- Dark face panel of a hospital robot, with two lit eyes and a two-lens camera behind it.
- Datum: centre of the face opening, on the head's outer surface; x sideways.
- Head surface: curved about an upright axis, R299. Opening: 276.5 x 71.5 mm with fully round ends.
- Behind it is a curved bed, 3.1 mm below the surface, to which it can be fixed all over.
- Eyes: flat light rings, 54 mm outside and 42 inside, centred at x ±104. They are three-quarter rings with a gap of about 74°, facing down and inward, and they come through the panel.
- Camera: two 8 mm barrels at x ±13.
- The electronics behind must not show.
- Touched, and wiped daily with disinfectant.
- 150 a year.

To sit flush, the panel must fill a bed 3.1 mm deep: 3 mm of sheet and 0.1 mm of glue. Tinted acrylic hides the boards and takes a gloss. It is laser cut flat, then bent hot over a form to R299. A single curve needs no mould cavity. But the panel is wiped daily, and alcohol crazes acrylic, first where cutting and bending have left stress. So after bending it is annealed on its form, two hours at 80 °C with slow cooling. Annealing alone does not make it proof against alcohol, so the writer of the robot's cleaning instructions is asked to call for a disinfectant without it.

The outline is 275 x 70 mm with round ends, 1.5 mm smaller than the opening each way. Its ends stand square to the sheet.

Each eye is a curved slot, 0.2 mm larger than the light ring on every side. The ring's gap is useful here: the disc inside the eye stays joined to the panel through it, so the face remains one piece and nothing has to be centred by hand. At least 7.6 mm of sheet is left between each eye and the panel's edge. The lenses look through 9 mm holes, so the tint does not darken the camera's picture. But the holes leave 0.5 mm round each barrel, and the slots 0.2 mm round each light ring, through which disinfectant could reach the boards. So once camera and rings are in place and the lenses are masked, both gaps are filled from the front with a black neutral-cure silicone that suits acrylic. The excess is wiped off dry, because alcohol would craze the panel here too.

The part in CadQuery (millimetres):

```python
"""Visor. It is annealed on its form after bending; silicone fills the gaps round light rings and lenses."""

import cadquery as cq
from math import asin, cos, degrees, radians, sin, sqrt, tan

WALL = 3
NOSE_R = 300
HEAD_DRAFT = 1.5
SIDES = (1, -1)
HEAD_Z0 = 940
VISOR_W, VISOR_H, VISOR_Z = 275, 70, 983
EYE_PITCH = 208
EYE_OD = 54
EYE_ID = 42
EYE_GAP = 76
LENS_PITCH = 26
LENS_D = 9


def on_visor(x):
    """A place on the visor, in the visor's own frame."""
    return (
        cq.Location((0, 0, -VISOR_R))
        * cq.Location((0, 0, 0), (0, 1, 0), degrees(asin(x / VISOR_R)))
        * cq.Location((0, 0, VISOR_R))
    )


def head_inset(z):
    return (z - HEAD_Z0) * tan(radians(HEAD_DRAFT))


VISOR_R = NOSE_R - head_inset(VISOR_Z)
EYE_TURNS = {1: -135, -1: -45}  # each ring opens downward and inward


def curved_pane(radius, thickness):
    """A sheet that is bent about y; its outer face passes through the origin."""
    return (
        cq.Workplane("XZ", origin=(0, 0, -radius))
        .circle(radius)
        .circle(radius - thickness)
        .extrude(60, both=True)
    )


def eye_outline(place, grow=0):
    """Three quarters of a ring, open toward +x."""
    mid_r = (EYE_OD + EYE_ID) / 4
    half = (EYE_OD - EYE_ID) / 4 + grow
    outer, inner = mid_r + half, mid_r - half
    a = radians(EYE_GAP / 2 + 6)
    tip_x = mid_r * cos(a) + half * sin(a)
    tip_y = mid_r * sin(a) - half * cos(a)
    return (
        cq.Workplane(cq.Plane(place))
        .moveTo(outer * cos(a), outer * sin(a))
        .threePointArc((-outer, 0), (outer * cos(a), -outer * sin(a)))
        .threePointArc((tip_x, -tip_y), (inner * cos(a), -inner * sin(a)))
        .threePointArc((-inner, 0), (inner * cos(a), inner * sin(a)))
        .threePointArc((tip_x, tip_y), (outer * cos(a), outer * sin(a)))
        .close()
    )


def eye_place(side):
    return on_visor(side * EYE_PITCH / 2) * cq.Location((0, 0, 0), (0, 0, 1), EYE_TURNS[side])


def visor_outline(depth):
    """The visor's outline at a depth: a rectangle with half an ellipse at each end."""
    reach = sqrt(VISOR_R**2 - VISOR_W**2 / 4)
    straight = (VISOR_W - VISOR_H) * (VISOR_R - depth) / sqrt(VISOR_R**2 - (VISOR_W - VISOR_H) ** 2 / 4)
    end = (VISOR_W * (VISOR_R - depth) / reach - straight) / 2
    return (
        cq.Workplane("XY", origin=(0, 0, -depth))
        .moveTo(-straight / 2, -VISOR_H / 2)
        .lineTo(straight / 2, -VISOR_H / 2)
        .ellipseArc(end, VISOR_H / 2, -90, 0)
        .ellipseArc(end, VISOR_H / 2, 0, 90)
        .lineTo(-straight / 2, VISOR_H / 2)
        .ellipseArc(end, VISOR_H / 2, 90, 270)
        .close()
        .val()
    )


# The ends stand square to the sheet.
visor = cq.Workplane(obj=cq.Solid.makeLoft([visor_outline(depth) for depth in (-1, 42)], True))
visor = visor.intersect(curved_pane(VISOR_R, WALL))
for side in SIDES:
    visor = visor.cut(eye_outline(eye_place(side), 0.2).extrude(10, both=True))
    lens_plane = cq.Plane(on_visor(side * LENS_PITCH / 2))
    visor = visor.cut(cq.Workplane(lens_plane).circle(LENS_D / 2).extrude(12, both=True))

result = visor
```
